A service hatch in a serving robot's deck plate must keep spilled drinks, sauce and frying oil off the electronics below. The opening is 216 x 288 mm with 20 mm corners. Its lid, 3 mm aluminium, is 240 x 310 mm with 25 mm corners and the same centre. Twelve M4 screws pull it down: at 114 mm to each side, 38 and 114 mm ahead of and behind the centre, and at 38 mm to each side, 149.5 mm ahead and behind. The lid's underside must end 1.3 mm above the plate, because another cover lies close over it. Technicians lift the lid now and then, and the seal should come away with it. Yearly need: 3,000.

Oil rules out EPDM here, so the gasket is nitrile rubber. It is flat, which makes it a job for a steel-rule die, cut from self-adhesive sheet. The adhesive side goes on the lid, so both lift off together.

Sheet of 1.5 mm, squeezed to the 1.3 mm that the brief leaves, is compressed by 13%.

The ring fills the whole land between opening and lid edge: 12 mm along the sides and 11 mm at the ends. The screws pass through the middle of it in 4.5 mm holes, which leaves 3.75 mm of rubber on each side of a hole, and 3.25 mm at the ends. A closed strip therefore runs inside all the screws. Their threads go right through the deck plate, so a spill test must show that no drink creeps down them. One piece without joints has no gap at the corners.

The part in FreeCAD (millimetres):

```python
"""Hatch gasket. The hatch's centre lies at x = 0, y = 38; ahead is -y, and z = 0 is the face that lies on the deck plate."""

import FreeCAD as App
import Part
from FreeCAD import Vector

CLEAR = {3: 3.4, 4: 4.5, 5: 5.5, 6: 6.6}
HATCH_Y = 38
HATCH = (216, 288)
HATCH_R = 20
HATCH_LID = (240, 310)
HATCH_SCREWS = [(x, HATCH_Y + y) for x in (114, -114) for y in (-114, -38, 38, 114)] + [(x, HATCH_Y + y) for x in (38, -38) for y in (-149.5, 149.5)]
GASKET_T = 1.5


def rounded_plate(width, length, r, z, height):
    """A plate with round corners, centred on the hatch."""
    box = Part.makeBox(width, length, height, Vector(-width / 2, HATCH_Y - length / 2, z))
    corners = [e for e in box.Edges if e.BoundBox.ZLength > height / 2]
    return box.makeFillet(r, corners)


def holes(shape, points, d):
    """Cuts round holes."""
    return shape.cut([Part.makeCylinder(d / 2, GASKET_T + 2, Vector(x, y, -1)) for x, y in points])


def hatch_outline():
    """The lid's edge and its screw holes."""
    plate = rounded_plate(*HATCH_LID, 25, 0, GASKET_T)
    return holes(plate, HATCH_SCREWS, CLEAR[4])


def make_hatch_gasket():
    opening = rounded_plate(*HATCH, HATCH_R, -1, GASKET_T + 2)
    return hatch_outline().cut(opening)


result = make_hatch_gasket()
Part.show(result)
```
